The motor end of a machine table is covered by a hood of 1.5 mm sheet, whose end needs closing but must give access to the motor on the tilt axis. Positions are from the tilt axis front to back, and from the table in height. The hood's inner face is 110.5 mm in front and 260.5 mm high, with a 110.5 mm radius between; the end runs to 242 mm behind and down to 4 mm. A tray inside takes M6 screws 14 mm high, at 96 and 11 mm in front and 74, 159 and 228 mm behind, and one 100 mm high at 228 mm behind. A removable lid lies outside, from 109 mm in front to 219 mm behind and 33 to 259 mm high. Its nine M6 screws are 43 mm high at 100 mm in front and 0, 104.5 and 209 mm behind; 148 mm high at 100 mm in front and 209 mm behind; and 248 mm high at 0, 104.5 and 209 mm behind. Coolant splashes it. 300 a year.

This end is really a frame: it joins the hood to the tray and carries the lid. I laser cut it from 3.04 mm steel DC01, twice the hood's thickness, because the large opening leaves only narrow strips.

The outline fits inside the hood sheet, so the two can be welded along the front, the curve and the top. It is painted after welding.

The opening runs from 87 mm in front to 197 mm behind and from 55 to 237 mm high, which leaves the motor on the tilt axis in easy reach. The lid overlaps it by 22 mm all round against splashes. The front and top strips are 23.5 mm wide.

The lid will come off often, and 3 mm of sheet holds only three turns of an M6 thread. Its nine holes are therefore 8.7 mm, for self-clinching nuts. The six tray screws pass through 6.6 mm clearance holes.

The part in OpenSCAD (millimetres):

```openscad
// Hood side.

$fn = 96;

CENTRE_Z = 150;
THIN = 1.52;
THICK = 3.04;
CLINCH_HOLE = 8.7;
CLEARANCE_M6 = 6.6;

HOOD_X = [174, 276];
HOOD_R = 112;
HOOD_REAR = 242;
HOOD_Z = 4;
SIDE_X = HOOD_X[1] - THICK;
LOW_ROW = 14;
TRAY_SIDE_SCREWS = [
    for (k = [0:3]) [-96 + 85 * k, LOW_ROW],
    [228, LOW_ROW],
    [228, 100]
];
LID_INSET = 3;
LID_Z = 33;
LID_REAR = 219;
LID_LAP = 22;
LID_SCREWS = [
    [-100, 43],
    [-100, 148],
    [209, 148],
    for (y = [0, 104.5, 209], z = [43, 248]) [y, z]
];

module hood_outline(inset, bottom, rear) {
    radius = HOOD_R - inset;
    polygon([
        [rear, bottom],
        [rear, CENTRE_Z + radius],
        for (a = [90:1:180]) [radius * cos(a), CENTRE_Z + radius * sin(a)],
        [-radius, bottom]
    ]);
}

module holes(points, diameter) {
    for (p = points)
        translate(p)
            circle(d = diameter);
}

translate([SIDE_X, 0, 0])
    rotate([90, 0, 90])
        linear_extrude(height = THICK)
            difference() {
                hood_outline(THIN, HOOD_Z, HOOD_REAR);
                hood_outline(LID_INSET + LID_LAP, LID_Z + LID_LAP, LID_REAR - LID_LAP);
                holes(TRAY_SIDE_SCREWS, CLEARANCE_M6);
                holes(LID_SCREWS, CLINCH_HOLE);
            }
```
